We need the fixed roof of a small sensor turret on a floor robot. Use the turret's axis as datum, with heights above the floor.

A ring-shaped window carries the roof's edge: its ledge lies at z 100, from radius 47.2 to 48.4, and its wall rises outside that to z 101.7. The turret's foot has its upper face at z 84, with four 3.3 mm holes at radius 42, at ±50° and ±115° from straight ahead. They can be reached from below, through a stack 6.5 mm thick.

Between foot and roof a sensor head turns, 36.5 in radius and up to z 98.8. It looks out through the window, so block as little as you can. A finger pressing 10 N on the middle must not bring the roof down onto the head. The top is in full view. Build 50,000 a year.

The roof has to hold window and foot together with nothing showing on top. I make it one PC-ABS moulding: a 2 mm disc of 48 mm radius that rests on the window's ledge, with four posts down to the foot at z 84. Thread-forming 2.9 × 13 screws come from below and bite 6.5 mm into the posts. The pilot holes end 1.4 mm below the top, so it stays closed. Plain posts would show on it as four sink marks: at its root each post's wall is 2.1 mm thick, where a 2 mm disc allows about 1.2 mm, and the plastic where they meet would be 2.5 mm thick. So each post has a groove round its root, 1.5 mm wide and 0.6 mm deep in the disc's underside, and its pilot hole runs 0.6 mm into the disc; that brings the thickest spot down to 2.2 mm, as a 1.2 mm wall would. The grooves end at radius 46.6, inside the window's ledge.

The posts are 5.8 mm across at their ends and clear the turning head by at least 2.4 mm. Seen from the axis, each hides about 8° of the view, which is the price of fixing the roof this way.

Under 10 N the disc sags about 0.55 × 10 × 48² / (2,300 × 2³) = 0.7 mm, within the 1.2 mm above the head. The grooves thin only about 2% of the disc, near its edge, and add less than 0.05 mm. A 0.4 mm chamfer breaks the top edge.

The model, in CadQuery:

```python
"""Turret cap."""

import math
import cadquery as cq

DEEP_DRAFT = 0.6  # degrees, on posts, their grooves and pilot holes
BOSS_D = 6
PILOT_D = 2.3
DECK_Z = 82
DECK_T = 2
TURRET_TOP = 102
CAP_R = 48
TURRET_POST_R, TURRET_POST_ANGLES = 42, (-50, 50, -115, 115)
GROOVE_W, GROOVE_DEPTH = 1.5, 0.6  # round each post's root, against sink marks in the top


def bearing_point(r, angle):
    """The place r from the centre, at an angle from straight ahead toward the right."""
    return r * math.sin(math.radians(angle)), r * math.cos(math.radians(angle))


def slope(angle):
    return math.tan(math.radians(angle))


def posts(places, root, end, d, taper=DEEP_DRAFT):
    """Round posts, d across at their free end and wider toward their root."""
    height = abs(end - root)
    post = cq.Solid.makeCone(
        d / 2 + height * slope(taper), d / 2, height, dir=cq.Vector(0, 0, end - root)
    )
    return (
        cq.Workplane("XY", origin=(0, 0, root))
        .pushPoints(places)
        .eachpoint(lambda loc: post.moved(loc), True)
    )


def pilots(places, mouth, floor, d=PILOT_D):
    """Drafted holes for thread-forming screws, d across at their mouth."""
    return posts(places, mouth, floor, d - 2 * abs(floor - mouth) * slope(DEEP_DRAFT))


def turret_posts():
    return [bearing_point(TURRET_POST_R, a) for a in TURRET_POST_ANGLES]


under = TURRET_TOP - DECK_T
root = under + GROOVE_DEPTH  # where the posts and their pilot holes end in the disc
root_d = BOSS_D - 0.2 + 2 * (root - DECK_Z - 2) * slope(DEEP_DRAFT)

result = (
    cq.Workplane("XY", origin=(0, 0, under))
    .circle(CAP_R)
    .extrude(DECK_T)
    .faces(">Z")
    .edges()
    .chamfer(0.4)
    .cut(posts(turret_posts(), under, root, root_d + 2 * GROOVE_W))  # the posts leave a groove of each
    .union(posts(turret_posts(), root, DECK_Z + 2, BOSS_D - 0.2))
    .cut(pilots(turret_posts(), DECK_Z + 2, root))
)
```
